The slider turns a lead screw's rotation into a 1,000 N push on a recliner's linkage. From the screw's axis, the aluminium track round it is 31 mm wide from y −11.5 to 20.5 with 3 mm corners, open on both sides from y −3 to 4, and the screw is Tr14 × 6 with two right-hand starts; two linkage arms 92 mm apart each bring a 12 mm pin, 25 mm long, at y 0 and two 6 mm thread-forming screws 20.75 mm before and behind it. The track's inside leaves 20.2 mm free round the screw, and above that a cam has room from x −7.3 towards the switches and up to y 18.3; at the stop on the −z end, a 12.6 mm bearing boss round the screw's tip reaches 6 mm into the slider. Inside the track, at y 14.9, the levers of two limit switches rest at x −6.7, switch at x −5.4 and bottom at x −3.2, and must stay pressed until the slider meets a hard stop 15 mm after switching; the drive runs greased at 10% duty indoors, with 100,000 made a year.

Nut, guide and linkage mount are one acetal moulding, because acetal slides well on both steel and aluminium. Two slides form the passage for the track, and the thread is chased afterwards.

The nut is 28 mm long. About nine turns of thread share the push at 2 MPa. Two webs, 3.2 mm thick at mid-length and 60 mm long, carry it through the slots at about 3 MPa of shear. The pin sockets lie on the screw's axis, so the push doesn't tip the slider. They are 12.15 mm at the bottom and open outwards with the draft.

The passage has 0.2 mm play and 2.9 mm walls. The wings are 90 mm across, cored round the bosses and tied by spokes, which keeps sections thin.

The cam's flat stands at x −3.9: 1.5 mm past switching and 0.7 mm before the lever bottoms. Each end of travel uses half of its 24 mm length.

CAD program (CadQuery, mm):

```python
"""Slider."""

from math import atan2, degrees, hypot, radians, tan
import cadquery as cq

FREE_TRACK = 420
SLIDER_X = -331
DRAFT = 1
FINE_DRAFT = 0.5
LEAD_IN = 0.8
TRACK_W = 31
TRACK_R = 3
RAIL_TOP, RAIL_BOTTOM = 20.5, 4
CHANNEL_BOTTOM = -11.5
CAP_DEPTH = 6
TIP_L = 12
TRACK_X = -FREE_TRACK - CAP_DEPTH
SLIDER_L, SLIDER_W, SLIDER_PLAY, SLIDER_WALL = 60, 90, 0.2, 2.9
WING_TOP, WING_BOTTOM, CHEEK_T, CHEEK_RISE = 13, -14.6, 2.4, 1.5
RIB_T, RIB_PITCH, RIB_COUNT = 1.8, 9.5, 5
PIVOT_D, PIVOT_BOSS = 12.15, 16.4  # socket for a 12 mm pivot pin, at its bottom; the draft opens it outwards
LINK_D, LINK_BOSS, LINK_SPAN = 6.8, 10.2, 41.5
LINK_PILOT, LINK_RELIEF = 5, 2.5  # pilots for 6 mm thread-forming screws, behind the mouths
CELL_H, CELL_Y, MID_CELL_W, END_CELL_W, SPOKE_T = 22.4, -0.5, 24, 14, 1.6
SLEEVE_D, SLEEVE_BORE, NUT_L, WEB_T = 18.8, 15, 28, 3.2  # nut and its webs
CAM_X, CAM_T, CAM_TOP, CAM_FLAT, CAM_RAMP, CAM_LIFT = -3.9, 3, 16.6, 24, 3, 1.9  # switch cam
SCREW_PITCH = 3
SCREW_STARTS = 2
FLANK = 15
SCREW_LEAD = SCREW_PITCH * SCREW_STARTS
NUT_BORE, NUT_ROOT, NUT_GROOVE = 11, 14.5, 1.2
TIP_X = TRACK_X + 2
THREAD_X = TIP_X + TIP_L


def lean(height, angle=DRAFT):
    """How far a drafted face moves over that height."""
    return height * tan(radians(angle))


def turned(points):
    """Half section, as (radius, z), of a piece that is round about Z."""
    return cq.Workplane("XZ").polyline(points).close()


def groove_turn(root_r, mouth_r, root_w, flank, lead):
    """One right-hand turn of a thread's groove, which starts on +X at z = 0."""
    mouth_w = root_w + 2 * lean(abs(mouth_r - root_r), flank)
    path = cq.Wire.makeHelix(lead, lead, root_r)
    section = turned([(root_r, -root_w / 2), (mouth_r, -mouth_w / 2), (mouth_r, mouth_w / 2), (root_r, root_w / 2)])
    return section.sweep(path, isFrenet=True)


def groove_starts(through, pitch, lead, z0, z1):
    """Where the turns of all starts begin, so that they cover z0 to z1 and one passes +X at z = through."""
    first, last = int((z0 - lead - through) // pitch), int((z1 - through) // pitch) + 1
    return [(0, 0, through + k * pitch) for k in range(first, last + 1)]


def track_outline(grow, z=0):
    """Rail and channel as one rounded rectangle, larger all round by grow."""
    outline = (
        cq.Sketch()
        .rect(TRACK_W + 2 * grow, RAIL_TOP - CHANNEL_BOTTOM + 2 * grow)
        .vertices()
        .fillet(TRACK_R + grow)
    )
    return cq.Workplane("XY", origin=(0, (RAIL_TOP + CHANNEL_BOTTOM) / 2, z)).placeSketch(outline)


TUBE_X, TUBE_TOP = TRACK_W / 2 + SLIDER_PLAY + SLIDER_WALL, RAIL_TOP + SLIDER_PLAY + SLIDER_WALL
NUT_PHASE = (THREAD_X + SCREW_PITCH / 2 - SLIDER_X) % SCREW_PITCH  # the nut's grooves lie on the screw's ridges


def full_length(points):
    """A prism over the slider's whole length, from its end view."""
    return cq.Workplane("XY", origin=(0, 0, -SLIDER_L / 2)).polyline(points).close().extrude(SLIDER_L)


def edge_at(x, y):
    """Selects the lengthwise edge nearest to that point of the end view."""
    return cq.selectors.NearestToPointSelector((x, y, 0))


def slider_wing():
    """Outside of the slider's +X half: tube, wing, cheeks, ribs and the cored side face."""
    tip = SLIDER_W / 2
    parting = cq.Plane(origin=(0, 0, 0), xDir=(0, 0, -1), normal=(1, 0, 0))
    wing = (
        full_length([
            (0, WING_BOTTOM), (tip, WING_BOTTOM + lean(tip, FINE_DRAFT)), (tip, WING_TOP), (TUBE_X, WING_TOP + lean(tip - TUBE_X)),
            (TUBE_X, TUBE_TOP), (0, TUBE_TOP + lean(TUBE_X, FINE_DRAFT)),
        ])
        .edges("|Z").edges(edge_at(TUBE_X, TUBE_TOP)).fillet(4)
        .edges("|Z").edges(edge_at(TUBE_X, WING_TOP)).fillet(1)
    )

    rib_limits = full_length([
        (TUBE_X - 4, WING_TOP - 1), (tip - 1, WING_TOP - 1), (tip - 1, WING_TOP), (TUBE_X - 1, TUBE_TOP - 0.2), (TUBE_X - 4, TUBE_TOP - 0.2),
    ])
    ribs = (
        cq.Workplane(parting)
        .rarray(RIB_PITCH, 1, RIB_COUNT, 1)
        .rect(RIB_T + lean(tip, FINE_DRAFT), 2 * TUBE_TOP, centered=(True, False))
        .extrude(tip, taper=FINE_DRAFT)
        .intersect(rib_limits)
    )
    wing = wing.union(ribs)

    cheek_limits = (
        full_length([
            (0, WING_TOP - 1), (tip, WING_TOP - 1), (tip, WING_TOP + CHEEK_RISE), (TUBE_X, TUBE_TOP + CHEEK_RISE),
            (0, TUBE_TOP + CHEEK_RISE + lean(TUBE_X)),
        ])
        .edges("|Z").edges(edge_at(TUBE_X, TUBE_TOP + CHEEK_RISE)).fillet(8)
    )
    for way in (1, -1):
        cheek = (
            cq.Workplane(parting)
            .moveTo(way * (1.5 * SLIDER_L - CHEEK_T) / 2, TUBE_TOP)
            .rect(SLIDER_L / 2 + CHEEK_T, 2 * TUBE_TOP)
            .extrude(tip, taper=FINE_DRAFT)
            .intersect(cheek_limits)
        )
        wing = wing.union(cheek)

    # three bosses, each tied into its cell by crossed spokes
    side = cq.Plane(origin=(tip, 0, 0), xDir=(0, 0, 1), normal=(-1, 0, 0))
    pivot_mouth = PIVOT_D + 2 * lean(tip - TUBE_X, FINE_DRAFT)
    cells = cq.Sketch()
    for at, width, boss, hole in (
        (0, MID_CELL_W, PIVOT_BOSS, pivot_mouth),
        (LINK_SPAN / 2, END_CELL_W, LINK_BOSS, LINK_PILOT),
        (-LINK_SPAN / 2, END_CELL_W, LINK_BOSS, LINK_PILOT),
    ):
        spoke_l, spoke_angle = hypot(width, CELL_H), degrees(atan2(CELL_H, width))
        cells = (
            cells.push([(at, CELL_Y)])
            .rect(width, CELL_H)
            .rect(spoke_l, SPOKE_T, angle=spoke_angle, mode="s")
            .rect(spoke_l, SPOKE_T, angle=-spoke_angle, mode="s")
            .reset()
            .push([(at, 0)])
            .circle(boss / 2, mode="s")
            .circle(hole / 2)
            .reset()
        )
    wing = wing.cut(cq.Workplane(side).placeSketch(cells).extrude(tip - TUBE_X, taper=FINE_DRAFT))
    reliefs = (
        cq.Workplane(side)
        .pushPoints([(-LINK_SPAN / 2, 0), (LINK_SPAN / 2, 0)])
        .circle(LINK_D / 2)
        .extrude(LINK_RELIEF, taper=DRAFT)
    )
    return wing.cut(reliefs)


def slider_moulding():
    """The slider as it leaves the mould, with a plain bore."""
    half = SLIDER_L / 2
    passage = track_outline(SLIDER_PLAY).extrude(half, taper=-FINE_DRAFT)
    passage = passage.union(track_outline(SLIDER_PLAY, half - LEAD_IN).extrude(LEAD_IN, taper=-45))
    sleeve = cq.Workplane("XY").circle(SLEEVE_D / 2).extrude(half + 1, taper=FINE_DRAFT)
    webs = (
        cq.Workplane("XY")
        .moveTo(0, RAIL_BOTTOM - SLIDER_PLAY - WEB_T / 2)
        .rect(2 * TUBE_X, WEB_T)
        .extrude(half + 1, taper=FINE_DRAFT)
    )
    passage = passage.cut(sleeve).cut(webs)

    # cam: a flat that holds the switch down through the overtravel, and a ramp
    flat, end, back = CAM_FLAT / 2, CAM_FLAT / 2 + CAM_RAMP, CAM_X - CAM_T
    cam_side = (
        cq.Workplane("YZ")
        .polyline([(0, 0), (CAM_TOP, 0), (CAM_TOP - lean(end), end), (0, end)])
        .close()
        .extrude(2 * back)
    )
    cam = (
        cq.Workplane("XZ")
        .polyline([(back, 0), (CAM_X, 0), (CAM_X - lean(flat, FINE_DRAFT), flat), (CAM_X - CAM_LIFT, end), (back + lean(end, FINE_DRAFT), end)])
        .close()
        .extrude(-CAM_TOP)
        .intersect(cam_side)
    )
    passage = passage.cut(cam).mirror("XY", union=True)

    step = half - NUT_L
    bore = turned([
        (0, -half), (SLEEVE_BORE / 2 + lean(half + step, FINE_DRAFT), -half), (SLEEVE_BORE / 2, step - 1.5), (NUT_BORE / 2, step),
        (NUT_BORE / 2 + lean(NUT_L, FINE_DRAFT), half - 1.2), (NUT_ROOT / 2 + 0.2, half), (0, half),
    ]).revolve(360, (0, 0, 0), (0, 1, 0))
    return slider_wing().mirror("YZ", union=True).cut(passage).cut(bore)


slider = slider_moulding()
# the thread is chased on a lathe instead of unscrewed from a core
groove = groove_turn(NUT_ROOT / 2, NUT_BORE / 2 - 0.3, NUT_GROOVE, FLANK, SCREW_LEAD)
for at in groove_starts(NUT_PHASE, SCREW_PITCH, SCREW_LEAD, SLIDER_L / 2 - NUT_L - 2, SLIDER_L / 2):
    slider = slider.cut(groove.translate(at))

result = slider
```
